This is the wall of a dry pocket that keeps a 6 mm temperature sensor, 0.07 kg, apart from a stirred culture. It hangs from a lid fitting whose 8.1 mm socket ends 1 mm below the lid's underside, and a welded plug with a 6.3 mm spigot, 2 mm long, shuts its lower end; the sensor's tip stands on that spigot. The tip must still read a 2 L culture, whose surface lies about 385 mm below the lid, while the vessel's floor under the pocket is 449 mm down. The stirrer runs at up to 800 rpm and must not set the pocket swinging, pressure is 0.5 bar, steam 121 °C, and the yearly number 300.

The sensor needs a thin wall close around it, and the pocket needs stiffness, because it is held only at the top.

Stock tube of 8 x 0.8 mm in 316 fits the socket and can be welded at both ends. Its 6.4 mm bore leaves 0.2 mm a side round the sensor, enough to slide it out and little air for the heat to cross.

The length is 415 mm, sawn square. The lower end lies 416 mm below the lid and the sensor's tip 414 mm, so 29 mm of the sensor stand in a 2 L culture. The floor is still about 30 mm further down.

With sensor and moved water the pocket weighs about 0.34 kg/m. Its first mode is 0.56 × √(22.9 / (0.34 × 0.415⁴)) = 27 Hz, twice the 13.3 Hz of the shaft. The impeller blades pass more often than the shaft turns: with three on each impeller they reach 40 Hz, and meet the pocket's 27 Hz at about 540 rpm. So the whole speed range is to be tested, and most closely there.

The part in CadQuery (millimetres):

```python
"""Well tube. Its lower end is at z = 0, 416 mm below the lid's underside."""

import cadquery as cq

PIPE_D, PIPE_WALL = 8, 0.8
WELL_LENGTH = 415

d = PIPE_D
inside = PIPE_D - 2 * PIPE_WALL
length = WELL_LENGTH

result = cq.Workplane("XY").circle(d / 2).circle(inside / 2).extrude(length)
```
